Three of these grip the bit in a hand drill's keyless chuck, which makes 24,000 a year. They must hold round shanks from 1 mm to 6.35 mm.

Datum: the front edge of the chuck's shell. Inside, the shell is a cone of 22 degrees to the axis, 8 mm wide at 0.5 mm depth and opening to 21 mm. A flat pusher, 13.6 mm across, drives the jaws forward. Its face stands 16.9 mm behind the datum with the chuck open and 9.6 mm with it shut. Between each two jaws a small coil spring spreads them: 2.1 mm outside, 13.2 mm free length, not to be pressed below 5 mm.

The chuck is tightened by hand with about 3 N m, and may be forced with 6 N m. Steel chips get in, and shanks may slip now and then.

A wedge with a cone on its back and flat gripping faces, at 24,000 a year, suits metal injection moulding. I use 42CrMo4, hardened to 52 HRC against slipping shanks, and blackened.

Each jaw is a 120 degree sector, so three of them fill the circle when shut. The inner edge is cut back to a flat 0.3 mm from the axis, which leaves a 0.6 mm opening and so grips a 1 mm shank. The pusher's 7.3 mm of travel on the 22 degree cone moves each jaw out by 2.95 mm, and the opening becomes 6.5 mm.

The jaw is 14.5 mm long, so its tip reaches 4.9 mm out of the shell when shut. Its back matches the shell's cone from 3.6 to 13.4 mm diameter. Each side face has a spring socket, 2.3 mm wide and 3 mm deep, drilled before hardening. Two facing sockets leave the spring 6 mm with the jaws shut.

The part in CadQuery (millimetres):

```python
"""Jaw, as it stands with the chuck shut.

z runs along the chuck's axis from the jaw's tip toward the pusher; z = 0 is 4.9 mm in front of the shell's front edge.
"""

from math import radians, tan
import cadquery as cq

JAW_CONE = 22
JAW_L = 14.5
JAW_TIP_D = 3.6
JAW_D = 13.4
JAW_LAND = 0.3
SOCKET_D, SOCKET_DEPTH, SOCKET_R, SOCKET_Z = 2.3, 3, 3.6, 11.8
TAPER = tan(radians(JAW_CONE))
jaw_outside = [(JAW_TIP_D, 0), (JAW_D, (JAW_D - JAW_TIP_D) / 2 / TAPER), (JAW_D, JAW_L)]


def section(points):
    """The half section of a round piece."""
    return cq.Workplane("XZ").polyline([(d / 2, z) for d, z in points]).close()


def solid(outside):
    """An outline, closed along the axis."""
    return [(0, outside[0][1]), *outside, (0, outside[-1][1])]


def drilled(d, mouth, depth):
    """A blind hole with the drill's point; it runs toward -z if depth is negative."""
    return [(0, mouth), (d, mouth), (d, mouth + depth), (0, mouth + depth * (1 + 0.3 * d / abs(depth)))]


def socket(side):
    """The mouth of a jaw spring's socket, z into the jaw."""
    return cq.Location((0, 0, 0), (0, 0, 1), side * 60) * cq.Location(
        (SOCKET_R, 0, SOCKET_Z), (1, 0, 0), side * 90
    )


def make_jaw_moulding():
    return (
        section(solid(jaw_outside))
        .revolve(120, (0, 0, 0), (0, 1, 0))
        .rotate((0, 0, 0), (0, 0, 1), -60)
        .cut(cq.Workplane("XY").box(2 * JAW_LAND, 2 * JAW_D, 3 * JAW_L))
    )


jaw = make_jaw_moulding()
drill = section(drilled(SOCKET_D, 0, SOCKET_DEPTH)).revolve(360, (0, 0, 0), (0, 1, 0))
for side in (1, -1):
    jaw = jaw.cut(cq.Workplane(obj=drill.val().moved(socket(side))))

result = jaw
```
